An emergency stop button needs a carrier on the robot's sloping hatch. The hatch is 2 mm sheet with a 50 mm opening; round it are four 4.5 mm holes on a 78 mm circle, at 45° to the slope. Your part goes on the outside, concentric with the opening.

The button is a standard 22 mm type for a 22.3 mm hole. Its collar, 29.5 mm across, stands on a 46 mm backing ring, 1 mm thick, and it is held by a 6 mm nut from below; its thread reaches 13 mm under the top of that ring. M4 screws with 7.6 mm heads are to be used.

People will slap it: allow 100 N straight down. It should set off the button against the white hatch. 20 a year.

Cut from 3 mm black ABS sheet by laser, this is a plain disc: the dark colour frames the button, needs no paint and costs no tool.

The 100 N slap enters through the button's 29.5 mm collar and leaves at the rim of the 50 mm opening, about 10 mm further out. For a ring plate held at its rim that gives about 1.6 × 100/3² = 18 MPa, under half of what ABS bears. Plate, backing ring and nut take 3 + 1 + 6 = 10 mm of the 13 mm thread.

The disc is 92 mm across. The screw heads reach to 39 + 3.8 = 42.8 mm radius, which leaves 3.2 mm of rim outside them, and 4.75 mm outside the holes. The centre hole is 22.3 mm and the four screw holes are 4.5 mm on the 78 mm circle.

CAD program (CadQuery, mm):

```python
"""Stop plate."""

import cadquery as cq

CLEAR = {2: 2.4, 2.5: 2.9, 3: 3.4, 4: 4.5, 5: 5.5, 6: 6.6, 8: 9}
STOP_PLATE = 92
STOP_PLATE_T = 3
STOP_PCD = 78
PANEL_HOLE = 22.3  # IEC 60947-5-1 mounting hole


result = (
    cq.Workplane("XY")
    .circle(STOP_PLATE / 2)
    .circle(PANEL_HOLE / 2)
    .polarArray(STOP_PCD / 2, 45, 360, 4)
    .circle(CLEAR[4] / 2)
    .extrude(STOP_PLATE_T)
)
```
